- A horizontal member of a low fence across the front of a bale conveyor. It marks the conveyor for people who bring pallets, and a sensor lead lies along the upper one.
- Conveyor legs: 40 mm square tubes with centres at x = -230 and 440 mm. Each has one M6 thread in its front face at the bar's height.
- Uprights: three 30 mm square posts, welded between two such bars at x = -285, 195 and 285 mm.
- The fence comes off from the front, with one key, to reach the drive behind it.
- Someone may lean on it: 500 N midway between the legs.
- Dusty hall, painted. 60 a year.

Square tube of 30 x 30 x 2 mm matches the uprights, so equal walls meet at the welds. Leaning on it is easily carried: 500 N in the middle of a 670 mm span gives 84 Nm, and with a section modulus of 1,810 mm³ that is 46 MPa in S235.

The bar runs from x = -300 to 460 mm, 760 mm in all. Its left end is flush with the outermost upright and its right end with the leg's outer face.

A screw tightened across a hollow tube would crush it. So each fixing has an 11 mm hole in the front wall, which lets the M6 head in, and a 6.6 mm hole in the rear wall, on which the head bears. A short screw is enough, and the head is out of the way.

The fence comes off forward, over the conveyor's motor, which stands out between the uprights at x = -285 and 195 mm and clears the left one by 5 mm at its terminal box. A 380 V cable that runs from the motor in front of the uprights at 195 and 285 mm and round the bar's right end to its box ties the fence in, and the key alone doesn't free it. So the designer of the conveyor's wiring is asked to lead that cable under the motor, 300 mm above the floor, and back between the same two uprights at x = -150 mm, then behind the uprights at 195 and 285 mm and across the right leg's front face to its box. With the cable there, the fence slides off over the motor once its four screws are out. The sensor lead is not tied to the upper bar, and stays behind.

The tube is sawn square and its holes are drilled in a jig.

CAD program (CadQuery, mm):

```python
"""Fence bar."""

import cadquery as cq

CLEAR = {4: 4.5, 5: 5.5, 6: 6.6, 8: 9, 10: 11, 12: 13.5, 16: 17.5}
COUNTERBORE = {5: (10, 7), 6: (11, 7), 8: (15, 9), 10: (18, 11)}
PICK_X = 120
ROLLER_L = 630
ROLLER_BELTS = 30
ROLLER_LEFT = PICK_X - (ROLLER_L + ROLLER_BELTS) / 2
LEG = 40
LEG_X = (ROLLER_LEFT - LEG / 2, ROLLER_LEFT + ROLLER_L + LEG / 2)
FENCE = 30
FENCE_WALL = 2
FENCE_X = (-300, 460)


def through_tube(tube, points, size, wall):
    """A screw that bears on a tube's far wall, and the hole in the near wall that lets its head in."""
    return tube.pushPoints(points).cboreHole(CLEAR[size], COUNTERBORE[size][0], 2 * wall)


def bar(width, corner):
    return (
        cq.Workplane("YZ", origin=(FENCE_X[0], 0, 0))
        .rect(width, width)
        .extrude(FENCE_X[1] - FENCE_X[0])
        .edges("|X")
        .fillet(corner)
    )


fence_bar = bar(FENCE, 2 * FENCE_WALL).cut(bar(FENCE - 2 * FENCE_WALL, FENCE_WALL))

result = through_tube(
    fence_bar.copyWorkplane(cq.Workplane("XZ", origin=(0, -FENCE / 2, 0))),
    [(x, 0) for x in LEG_X],
    6,
    FENCE_WALL,
)
```
